- Gives the key on a sliding lift shaft a straight track, so the shaft cannot turn. Datum: the guide neck's rear face; depths are measured down from the shaft's centre line.
- Key: bronze, 7.97 mm wide, tip at 23.5 mm deep. Its ends sweep from 30.5 mm behind datum to 30.5 mm ahead; the shaft's height shims can shift this by 0.5 mm back or 1 mm ahead. Its ends have 0.5 mm chamfers. Play in the track: under 0.1 mm.
- Neck: a slot 14 mm wide, straight up to 31 mm ahead; a flat seat at 24 mm deep, 28.8 mm wide and ending at a step 36.5 mm ahead, with four M3 threads, 20 mm apart lengthwise and 21 mm across, centred 20.5 mm ahead.
- Behind datum it passes an opening 18 mm wide that ends 26.5 mm deep and is 8 mm long. Behind that lies a round bore of 27.5 mm radius about the shaft.
- A coupling of 15 mm radius slides past above it.
- Torque on the shaft: 6 N m. Greased, in room air.
- 300 a year.

Half of the track hangs free behind the neck, so stiffness there decides the section. I mill a channel from 303, which machines easily and does not rust. Its groove is 8.05 mm wide, which gives the key 0.08 mm of play. The cheeks are 3 mm thick and start at 16 mm deep, 1 mm clear of the coupling. The back is 2 mm thick and ends at 26 mm, half a millimetre inside the opening.

With the shaft lowered, the key pushes with 6/0.01975 = 304 N, 22.5 mm behind the neck. The channel then bends sideways at only about 25 MPa. The back is worked harder: the push on one cheek acts 5.25 mm from the back's middle, and over the key's 16 mm this bends the back at up to 304 × 5.25 × 6/(16 × 2²) = 150 MPa. Soft 303 yields at 190 MPa or more, so it holds.

The rail runs from 32 mm behind datum to 31 mm ahead, where the neck's slot stops being straight. With the most shims the key overruns that end by 0.5 mm, which is only its chamfer. At 13.97 mm wide, it is located by the slot's flanks. A foot 28 mm wide carries the four M3 screws. Groove and flanks are cut from one zero, so the track stays parallel to its seat.

The model, in build123d:

```python
"""Guide rail. A channel that is let into the neck and reaches back through the opening behind it; z = 0 is the neck's rear face, z points ahead, and y points up from the shaft's centre line."""

from build123d import *

RUN = 0.05  # added to a groove in which a key slides
CLOSE = 0.03  # off a piece that sits close in its slot
EDGE = 0.3
KEY_W = 8
RAIL_W, RAIL_IN, RAIL_SEAT, RAIL_BACK, RAIL_FROM, RAIL_TO = 14, 16, 24, 26, -32, 31
RAIL_GROOVE_W = KEY_W + RUN  # the key sits close in the shaft, and slides here with 0.08 of play
FOOT_W, FOOT_FROM, FOOT_TO, FOOT_R, FOOT_BLEND = 28, 5, 36, 2, 4.5
FOOT_AT = (FOOT_FROM + FOOT_TO) / 2
RAIL_SCREW = 3
RAIL_SCREWS = (20, 21, 2, 2)
CLEAR = {2: 2.4, 3: 3.4, 4: 4.5, 5: 5.5}


def side_face(normal, distance, z):
    """A plane on a side of a piece, with its x along the centre line."""
    return Plane(Vector(normal) * distance + Vector(0, 0, z), x_dir=(0, 0, 1), z_dir=normal)


BOTTOM = (0, -1, 0)

seat, width = side_face(BOTTOM, RAIL_SEAT, 0), RAIL_W - CLOSE
with BuildPart() as rail:
    with BuildSketch(seat) as back:
        with Locations((RAIL_FROM, 0)):
            Rectangle(RAIL_TO - RAIL_FROM, width, align=(Align.MIN, Align.CENTER))
        with Locations((FOOT_AT, 0)):
            RectangleRounded(FOOT_TO - FOOT_FROM, FOOT_W, FOOT_R)
        fillet(back.vertices().sort_by_distance((FOOT_FROM, 0, 0))[:2], FOOT_BLEND)
    extrude(amount=RAIL_BACK - RAIL_SEAT)
    with BuildSketch(Plane.XY.offset(RAIL_FROM)) as cheeks:
        with Locations((0, -(RAIL_IN + RAIL_SEAT) / 2)):
            Rectangle(width, RAIL_SEAT - RAIL_IN)
            Rectangle(RAIL_GROOVE_W, RAIL_SEAT - RAIL_IN, mode=Mode.SUBTRACT)
        chamfer(cheeks.vertices().group_by(Axis.Y)[-1], EDGE)
    extrude(amount=RAIL_TO - RAIL_FROM)
    with Locations(side_face(BOTTOM, RAIL_BACK, FOOT_AT)), GridLocations(*RAIL_SCREWS):
        Hole(CLEAR[RAIL_SCREW] / 2)

result = rail.part
```
